Please design the bracket that carries one nozzle's motor up and down in a placement head. The datum is the centre of the guide carriage's front face; give positions as outward, up, forward.

- Carriage: 20 wide, M3 threads 3 deep at 15 × 10.
- Motor: 20 square, standing upright, flange at −22 up, axis 2.5 outward and 16.5 forward. Pilot 15 × 1.5; M2 threads on a 16 square, 2.5 deep.
- Roller: pushes down at 48.5 up, 1.8 to 10 outward, 2.3 forward.
- Rubber stop: 11 across, axis 13 inward and 32.5 up.
- Flag on the front: M3 at 2.5 and 10 outward, 42 up.
- Sensor on the outer edge, 16 outward: M2.5 at 25 and 32 up, 2.25 forward.
- Return spring's M2 screw, from behind: 13 outward, −19.5 up.

A mirrored twin runs beyond a plane 13 inward. The nozzle takes 10 N upward and must stay vertical. 600 a year.

The nozzle must stay vertical, so carriage face and motor seat belong in one solid piece. A bent sheet bracket would pass its bend error to the nozzle. I mill an L from 6061-T6 and anodise it.

The upright is 27.8 × 74.5 × 4.5 and stops 1.2 short of the twin's plane. A lip 1.5 high on its back is pushed against the carriage's inner side before the screws are tightened, which squares it. Counterbores 3 deep leave 1.5 under the carriage screws' heads.

The foot is 4 thick and 20 wide, with a 15.05 bore for the pilot. M2 × 6 screws then enter the motor by 2 of its 2.5 mm. At 10 N, 12 mm ahead of the upright, the foot's root sees about 2 MPa.

The top edge is flat and 21.8 wide, so the roller stays on it. Beside the stop, a notch ends in a shoulder sloping 20 degrees, tangent to the rubber. The M2.5 threads in the 4.5 edge keep 1 mm each side.

The part in CadQuery (millimetres):

```python
"""Right slide.

x points outward, y up and z forward; the centre of the carriage's front face is at (13, 49, 0).
"""

import cadquery as cq
from math import cos, radians, tan

SIDES = (-1, 1)
CLEAR = {2: 2.4, 2.5: 2.9, 3: 3.4}  # clearance holes
PITCH = {2: 0.4, 2.5: 0.45, 3: 0.5, 4: 0.7, 5: 0.8}
SINK_D = 6
TURN_SIDE, TURN_HOLES, TURN_SCREW, TURN_PILOT = 20, 16, 2, 15
PLATE_W = 58
RAIL_Y = 13
CARRIAGE_Z = 49
CARRIAGE_H = 10
CARRIAGE_W = 20
CARRIAGE_ACROSS = 15
CARRIAGE_ALONG = 10
DATUM_H = 1.5
LIP_Y = RAIL_Y - CARRIAGE_W / 2
ROCKER_Z = 105
TYRE_BORE, TYRE_CORD = 11, 2
STOP_Z = 81.5
STOP_D = 11
NOZZLE_X, NOZZLE_Y = 26.5, 15.5
SLIDE_Z, SLIDE_T, SLIDE_IN, SLIDE_OUT = 23, 4.5, 1.2, PLATE_W / 2
SLIDE_TOP = ROCKER_Z - TYRE_BORE / 2 - TYRE_CORD
NOTCH_Y, NOTCH_R, SHOULDER_ANGLE = 7.2, 4, 20  # the shoulder lies against the stop's buffer
FOOT_T, FOOT_R, FOOT_ROOT = 4, 2, 2
FOOT_BORE = TURN_PILOT + 0.05
CARRIAGE_SINK = 3
SIDE_TAP, SIDE_DRILL = 6, 7.5
INDEX_Z = 77.5
INDEX_HOLES = 7
FLAG_SCREW_Y, FLAG_SCREW_Z = (15.5, 23), 91
SPRING_Y = 26
ANCHOR_Z = 29.5
ANCHOR_THREAD = 2


def square(pitch, at=(0, 0)):
    return [(at[0] + a * pitch / 2, at[1] + b * pitch / 2) for a in SIDES for b in SIDES]


def shoulder_z(y):
    """Height of the slide's shoulder, a tangent to the stop's buffer."""
    return STOP_Z - STOP_D / 2 / cos(radians(SHOULDER_ANGLE)) + y * tan(radians(SHOULDER_ANGLE))


SLIDE_EDGE = [(SLIDE_IN, SLIDE_Z), (SLIDE_OUT, SLIDE_Z), (SLIDE_OUT, SLIDE_TOP), (NOTCH_Y, SLIDE_TOP),
              (NOTCH_Y, shoulder_z(NOTCH_Y)), (SLIDE_IN, shoulder_z(SLIDE_IN))]
CARRIAGE_SCREWS = [(RAIL_Y + a * CARRIAGE_ACROSS / 2, CARRIAGE_Z + b * CARRIAGE_ALONG / 2) for a in SIDES for b in SIDES]
INDEX_SCREW_Z = [INDEX_Z + s * INDEX_HOLES / 2 for s in SIDES]
FOOT_AXIS = NOZZLE_X - CARRIAGE_H
FOOT_END = FOOT_AXIS + TURN_SIDE / 2

underside = cq.Workplane("XZ", origin=(0, SLIDE_Z, 0))
front = cq.Workplane("XY", origin=(0, 0, SLIDE_T))
outer_side = cq.Workplane("YZ", origin=(SLIDE_OUT, 0, SLIDE_T / 2))

plate = (
    cq.Workplane("XY")
    .polyline(SLIDE_EDGE).close()
    .extrude(SLIDE_T)
    .edges("|Z")
    .edges(cq.selectors.NearestToPointSelector((NOTCH_Y, shoulder_z(NOTCH_Y), SLIDE_T / 2)))
    .fillet(NOTCH_R)
)
lip = (
    cq.Workplane("XY")
    .polyline([(SLIDE_IN, SLIDE_Z), (LIP_Y, SLIDE_Z), (LIP_Y, shoulder_z(LIP_Y)), (SLIDE_IN, shoulder_z(SLIDE_IN))])
    .close()
    .extrude(-DATUM_H)
)
foot_left, foot_right = NOZZLE_Y - TURN_SIDE / 2, NOZZLE_Y + TURN_SIDE / 2
foot = (
    underside
    .moveTo(SLIDE_IN, 0)
    .lineTo(SLIDE_OUT, 0)
    .lineTo(SLIDE_OUT, SLIDE_T)
    .lineTo(foot_right + FOOT_ROOT, SLIDE_T)
    .tangentArcPoint((foot_right, SLIDE_T + FOOT_ROOT), relative=False)
    .lineTo(foot_right, FOOT_END - FOOT_R)
    .tangentArcPoint((foot_right - FOOT_R, FOOT_END), relative=False)
    .lineTo(foot_left + FOOT_R, FOOT_END)
    .tangentArcPoint((foot_left, FOOT_END - FOOT_R), relative=False)
    .lineTo(foot_left, SLIDE_T + FOOT_ROOT)
    .tangentArcPoint((foot_left - FOOT_ROOT, SLIDE_T), relative=False)
    .lineTo(SLIDE_IN, SLIDE_T)
    .close()
    .extrude(-FOOT_T)
)

bracket = plate.union(lip).union(foot)
bracket = (
    bracket.copyWorkplane(underside)
    .pushPoints([(NOZZLE_Y, FOOT_AXIS)])
    .hole(FOOT_BORE, FOOT_T)
    .pushPoints(square(TURN_HOLES, (NOZZLE_Y, FOOT_AXIS)))
    .hole(CLEAR[TURN_SCREW], FOOT_T)
)
bracket = (
    bracket.copyWorkplane(front)
    .pushPoints(CARRIAGE_SCREWS)
    .cboreHole(CLEAR[3], SINK_D, CARRIAGE_SINK, SLIDE_T)
    .pushPoints([(y, FLAG_SCREW_Z) for y in FLAG_SCREW_Y])
    .hole(3, SLIDE_T)
    .pushPoints([(SPRING_Y, ANCHOR_Z)])
    .hole(ANCHOR_THREAD, SLIDE_T)
)
bracket = (
    bracket.copyWorkplane(outer_side)
    .pushPoints([(z, 0) for z in INDEX_SCREW_Z])
    .cboreHole(2.5 - PITCH[2.5], 2.5, SIDE_TAP, SIDE_DRILL)
)

result = bracket
```
